The fence of a router table needs a backbone that joins two guiding faces, slides across the table and clamps down. Datum: table top and the plane of the faces' backs; x 0 at the cutter, y rearward.

- Faces: each 99 mm long, with the inner ends 42 mm apart, held by M6 screws at x ±31 and ±70 mm, z 15.5 mm.
- Clamping: M5 bolts rise through the table at x ±107, y 15 mm; their 5.4 mm square necks stand 1.5 mm above it.
- Cutter: up to 25 mm across. At the front stop its axis is 4 mm behind the datum plane. Chips leave rearward through the fence.
- Work pushes back with 50 N; movement near the table 0.1 mm at most.
- Low cost matters more than looks.
- 1,500 a year, dry workshop.

Standard 6063 angle, 50 × 25 × 3 mm, gives a flat foot and an upright in one cheap section. It needs only sawing, milling and drilling. The 50 mm leg lies on the table.

A 36 mm wide cut-out opens the upright and runs 21 mm into the foot. It clears a 25 mm cutter by 4.5 mm at the front stop and lets chips through. Its rear end is round, as the milling cutter leaves it.

Behind it a web 29 mm wide joins the halves. Without that web each half could swing about its single bolt. As a beam over the 214 mm between bolts, it moves 0.02 mm under 50 N.

The bolt holes are 8 mm, because the square necks measure 7.6 mm across corners. The face screws have 6.6 mm holes. Towards its ends the foot tapers to 25 mm.

The part in FreeCAD (millimetres):

```python
"""Fence angle."""

import FreeCAD as App
import Part
from FreeCAD import Vector

CLEAR = {4: 4.5, 5: 5.5, 6: 6.6}
TABLE_L = 240
SLOT_X = 107
FACE_Z = 0.5
TRACK_Z = 15
ANGLE_END_W, ANGLE_H, ANGLE_T, CUTOUT_R = 25, 25, 3, 18
ANGLE_W, ANGLE_TAPER = 50, 45  # the foot widens from its ends, and leaves a broad web behind the cut-out
FACE_SCREW_Z = FACE_Z + TRACK_Z
INNER_X, OUTER_X, BOLT_Y = 31, 70, 15
FACE_SCREWS = (-OUTER_X, -INNER_X, INNER_X, OUTER_X)
BOLT_HOLE = 8

foot = Part.Face(Part.makePolygon([
    Vector(-TABLE_L / 2, 0, 0),
    Vector(TABLE_L / 2, 0, 0),
    Vector(TABLE_L / 2, ANGLE_END_W, 0),
    Vector(TABLE_L / 2 - ANGLE_TAPER, ANGLE_W, 0),
    Vector(-TABLE_L / 2 + ANGLE_TAPER, ANGLE_W, 0),
    Vector(-TABLE_L / 2, ANGLE_END_W, 0),
    Vector(-TABLE_L / 2, 0, 0),
])).extrude(Vector(0, 0, ANGLE_T))
wall = Part.makeBox(TABLE_L, ANGLE_T, ANGLE_H, Vector(-TABLE_L / 2, 0, 0))
angle = foot.fuse(wall).removeSplitter()

p1 = Vector(-CUTOUT_R, ANGLE_T, 0)
p2 = Vector(-CUTOUT_R, -ANGLE_T, 0)
p3 = Vector(CUTOUT_R, -ANGLE_T, 0)
p4 = Vector(CUTOUT_R, ANGLE_T, 0)
cutout = Part.Face(Part.Wire([
    Part.LineSegment(p1, p2).toShape(),
    Part.LineSegment(p2, p3).toShape(),
    Part.LineSegment(p3, p4).toShape(),
    Part.Arc(p4, Vector(0, ANGLE_T + CUTOUT_R, 0), p1).toShape(),
])).extrude(Vector(0, 0, ANGLE_H))
angle = angle.cut(cutout)

for x in (-SLOT_X, SLOT_X):
    angle = angle.cut(Part.makeCylinder(BOLT_HOLE / 2, ANGLE_T, Vector(x, BOLT_Y, 0)))

for x in FACE_SCREWS:
    angle = angle.cut(
        Part.makeCylinder(CLEAR[6] / 2, ANGLE_T, Vector(x, 0, FACE_SCREW_Z), Vector(0, 1, 0))
    )

result = angle.removeSplitter()
Part.show(result)
```
